- Backs up the screw that tensions a conveyor belt.
- It sits on the outer face of a rail with two slots for M8 nuts, 40 apart. Datum: that face, midway between the slots, at the end of a sliding plate.
- An M8 x 100 hex bolt pushes the plate's end, 12.5 out from the face and midway between the slots. It is locked by a nut 6.8 thick.
- The plate moves 50 away from the block and 10 toward it.
- Thrust: 750 N along the rail.
- The block must hold its place on the rail without slipping.
- Two are needed for the year's one machine.

A short piece of 25 x 25 bar, 70 mm long, does this job; it is sawn and drilled in a jig.

Two 9 mm holes, 40 apart, take the screws to the rail's slots. With an assumed 8 kN in each screw and a friction of 0.15, they hold 2,400 N against the 750 N thrust.

An M8 thread runs right through the block at half its height, which puts the bolt 12.5 mm from the rail. The thread is 25 mm long, three diameters, ample in aluminium.

The block stands 15 mm behind the plate, so 5 mm remain when the plate comes in. Gap, block and nut use 47 mm of the bolt, and the other 53 cover the 50 mm stroke.

CAD program (OpenSCAD, mm):

```openscad
// Jack block. The origin is the middle of its face on the rail; x runs along the rail, away from the sliding plate, whose end is at x = -27.5, and z points out from the rail.

$fn = 96;

CLEAR_8 = 9;
CELL = 40;
JACK_BLOCK = [25, 70, 25];
PAIR = [-CELL / 2, CELL / 2];
eps = 0.01;

wide = JACK_BLOCK[0];
long = JACK_BLOCK[1];
high = JACK_BLOCK[2];

difference() {
    translate([-wide / 2, -long / 2, 0])
        cube(JACK_BLOCK);

    for (v = PAIR)
        translate([0, v, -eps])
            cylinder(d = CLEAR_8, h = high + 2 * eps);

    translate([-wide / 2 - eps, 0, high / 2])
        rotate([0, 90, 0])
            cylinder(d = 8, h = wide + 2 * eps);
}
```
